The gripper's half of a robot tool changer needs a body that carries a steel locking ring and eight air lines. Depths (mm) run from the ring's mating face; angles are seen on it.

- Ring: Ø95.96 × 11, with M5 threads at R42 from 45°, every 60°, and a Ø6.02 dowel hole at R42, 135°.
- The robot's boss, Ø59.9, enters 21.5 deep; balls round it reach Ø66.3.
- Two Ø6 pins enter 20 deep at R41, 80° and 265°.
- Seal lips, Ø15.4, press 0.15 behind the datum at R57.5: 76/102/120/138/162/180/198/224°. Nozzles, Ø9.3 there, reach 1.8 deep.
- Each line ends in a radial G1/8 hose.
- Signal modules: flats at R60, 30° and 270°; four M3 on 19 × 60; two Ø4 dowels, 60 apart.
- Gripper: ISO 9409-1-100-6-M8, screws from 30°, pin at 0°.
- 50 kg, 157 N·m; light; 1,500 a year.

The ring takes the wear, so the body can be 6061-T6, turned from bar, drilled from both faces, indexed for flats and ports, and anodised.

It is Ø138 and 31 deep. Behind the ring a Ø70 room, 22.5 deep, clears the balls and leaves 1 mm beyond the boss. A 2.5 web and the gripper's Ø63 recess, 6 deep, make up the rest.

Six M5 screws hold the ring from behind. Their heads seat 9 deep in the gripper face, which leaves them 4 below it, clear of the gripper.

Each air line is a Ø5 duct, 17 deep, that meets its G1/8 port. A 90° countersink at its mouth clears the nozzle and stays inside the seal's lip. The ports stand at least 12° from the M8 holes; in line, the drill's point would break into the thread.

The front face lies 0.15 behind the datum, so the steel ring alone bears the clamping. The pins' tips run into Ø6.6 holes, 21 deep.

CAD program (build123d, mm):

```python
"""Tool body. The ring's mating face is at z = 0, and the body lies below.

FLAT_ANGLES, PORT_ANGLES and PIN_ANGLES are seen on the robot's half; mirrored() gives them as seen on this one.
"""

from math import cos, radians, sin, tan
from build123d import *

M3, M4, M5, M6, M8, G18 = 3, 4, 5, 6, 8, 9.73
CORE = {M3: 2.5, M4: 3.3, M5: 4.2, M6: 5, M8: 6.8, G18: 8.8}
CLEAR = {M4: 4.5, M5: 5.5, M6: 6.6, M8: 9}
POINT = 118
BODY_D, BODY_T, EDGE, BREAK = 138, 31, 0.5, 0.3
FACE_Z = -0.15  # the aluminium stands back, so that the halves seat on their ground steel faces
FLAT_R, FLAT_ANGLES = 60, (150, 270)
MODULE_SPAN, MODULE_PITCH, MODULE_DOWEL_D, MODULE_SINK_D = 60, 9.5, 4, 4.6
MODULE_THREAD, MODULE_DRILL, MODULE_DOWEL_L = 7.5, 9, 5
FLANGE_D = 96
FLANGE_T = 11
PORT_R = 57.5
PORT_ANGLES = [30 + side * step for step in (12, 30, 48, 74) for side in (1, -1)]
PORT_SEAT_D, PORT_SEAT_R = 18, 68
PORT_THREAD, PORT_DRILL = 8.5, 12  # G1/8 port
DUCT_D, DUCT_L = CORE[M6], 17
ISO_PIN_D = 8
ISO_PIN_L = 10
DOWEL_L = 20
DOWEL_Z = -1
DOWEL_SEAT_D = 5.98
DOWEL_VENT_D = CORE[M4]
PIN_R = 41
PIN_ANGLES = (100, 275)
PORT_SINK_D = 11
RING_SCREW_R = 42
RING_SCREW_ANGLES = range(45, 405, 60)
RING_DOWEL_ANGLE = 135
RING_HEAD_D = 10
RING_HEAD_L = 9
ROOM_D, ROOM_L, THROAT_D = 70, 22.5, 58
SOCKET_D, SOCKET_L = 6.6, 21  # room for the pins' tips
GRIP_R, GRIP_ANGLES, GRIP_RECESS_D, GRIP_RECESS_L, GRIP_THREAD, GRIP_DRILL = 50, range(30, 390, 60), 63, 6, 16, 18
GRIP_RIM_D, GRIP_RIM_L = 125, 2


def polar(radius, angles, z=0):
    return [(radius * cos(radians(a)), radius * sin(radians(a)), z) for a in angles]


def mirrored(angles):
    return [180 - a for a in angles]


def radial(radius, angle, z=-BODY_T / 2):
    """The plane that looks outward at this angle."""
    return Location(Plane(polar(radius, [angle], z)[0], x_dir=(0, 0, 1), z_dir=polar(1, [angle])[0]))


def behind(radius, angles, z):
    """Places on a face that looks to the rear."""
    return [Location(p, (180, 0, 0)) for p in polar(radius, angles, z)]


def turned(profile, blends=()):
    """A solid of revolution from (diameter, z) corners; blends lists corners with their radii."""
    with BuildPart() as part:
        with BuildSketch(Plane.XZ) as section:
            Polygon(*[(d / 2, z) for d, z in profile], align=None)
            for (d, z), radius in blends:
                fillet(section.vertices().sort_by_distance((d / 2, z, 0))[0], radius)
        revolve(axis=Axis.Z)
    return part.part


def drilled(d, depth):
    """A blind hole with the drill's point."""
    return turned([(0, 0), (d, 0), (d, -depth), (0, -depth - d / 2 / tan(radians(POINT / 2)))])


def tapped(d, thread, depth):
    return drilled(CORE[d], depth) + turned([(0, 0), (d, 0), (d, -thread), (0, -thread)])


RECESS = [(FLANGE_D + 2 * BREAK, FACE_Z), (FLANGE_D, FACE_Z - BREAK), (FLANGE_D, -FLANGE_T)]


def body_blank(flat_angles, port_angles):
    """The disc, its module flats, the ring's recess and the G1/8 ports."""
    with BuildPart() as body:
        with BuildSketch(Plane.XY.offset(-BODY_T)):
            Circle(BODY_D / 2)
            for angle in flat_angles:
                with PolarLocations(FLAT_R, 1, angle):
                    Rectangle(BODY_D, BODY_D, align=(Align.MIN, Align.CENTER), mode=Mode.SUBTRACT)
        extrude(amount=BODY_T + FACE_Z)
        chamfer(body.faces().filter_by(Plane.XY).edges(), EDGE)
        add(turned([(0, FACE_Z), *RECESS, (0, -FLANGE_T)]), mode=Mode.SUBTRACT)
        with Locations(*[radial(FLAT_R, a) for a in flat_angles]):
            with GridLocations(2 * MODULE_PITCH, MODULE_SPAN, 2, 2):
                add(tapped(M3, MODULE_THREAD, MODULE_DRILL), mode=Mode.SUBTRACT)
            with GridLocations(0, MODULE_SPAN, 1, 2):
                add(drilled(MODULE_DOWEL_D, MODULE_DOWEL_L), mode=Mode.SUBTRACT)
            with GridLocations(MODULE_PITCH, MODULE_SPAN, 3, 2):
                add(turned([(0, 0), (MODULE_SINK_D, 0), (0, -MODULE_SINK_D / 2)]), mode=Mode.SUBTRACT)
        with Locations(*[radial(PORT_SEAT_R, a) for a in port_angles]):
            Cylinder(PORT_SEAT_D / 2, BODY_T, align=(Align.CENTER, Align.CENTER, Align.MIN), mode=Mode.SUBTRACT)
            add(tapped(G18, PORT_THREAD, PORT_DRILL), mode=Mode.SUBTRACT)
    return body.part


TOOL_BORE = [(ROOM_D, -FLANGE_T), (ROOM_D, -ROOM_L), (THROAT_D, -ROOM_L), (THROAT_D, GRIP_RECESS_L - BODY_T),
             (GRIP_RECESS_D, GRIP_RECESS_L - BODY_T), (GRIP_RECESS_D, -BODY_T)]
STEP_Z = GRIP_RIM_L - BODY_T
GRIP_STEP = [(GRIP_RIM_D, -BODY_T), (GRIP_RIM_D, STEP_Z), (BODY_D - 2 * EDGE, STEP_Z), (BODY_D + 2 * EDGE, STEP_Z + 2 * EDGE)]

with BuildPart() as body:
    add(body_blank(mirrored(FLAT_ANGLES), mirrored(PORT_ANGLES)))
    add(turned([*GRIP_STEP, (GRIP_STEP[-1][0], -BODY_T)]), mode=Mode.SUBTRACT)
    add(turned([(0, -FLANGE_T), *TOOL_BORE, (0, -BODY_T)]), mode=Mode.SUBTRACT)
    with Locations(*polar(PORT_R, mirrored(PORT_ANGLES))):
        add(drilled(DUCT_D, DUCT_L), mode=Mode.SUBTRACT)
        CounterSinkHole(DUCT_D / 2, PORT_SINK_D / 2, PORT_SINK_D, counter_sink_angle=90)
    with Locations(*polar(PIN_R, mirrored(PIN_ANGLES))):
        add(drilled(SOCKET_D, SOCKET_L), mode=Mode.SUBTRACT)
    with Locations(*polar(RING_SCREW_R, [RING_DOWEL_ANGLE], DOWEL_Z)):
        CounterBoreHole(DOWEL_VENT_D / 2, DOWEL_SEAT_D / 2, DOWEL_L)
    with Locations(*behind(RING_SCREW_R, RING_SCREW_ANGLES, -BODY_T)):
        CounterBoreHole(CLEAR[M5] / 2, RING_HEAD_D / 2, RING_HEAD_L)
    with Locations(*behind(GRIP_R, GRIP_ANGLES, -BODY_T)):
        add(tapped(M8, GRIP_THREAD, GRIP_DRILL), mode=Mode.SUBTRACT)
    with Locations(*behind(GRIP_R, [0], -BODY_T)):
        add(drilled(ISO_PIN_D, ISO_PIN_L), mode=Mode.SUBTRACT)

result = body.part
```
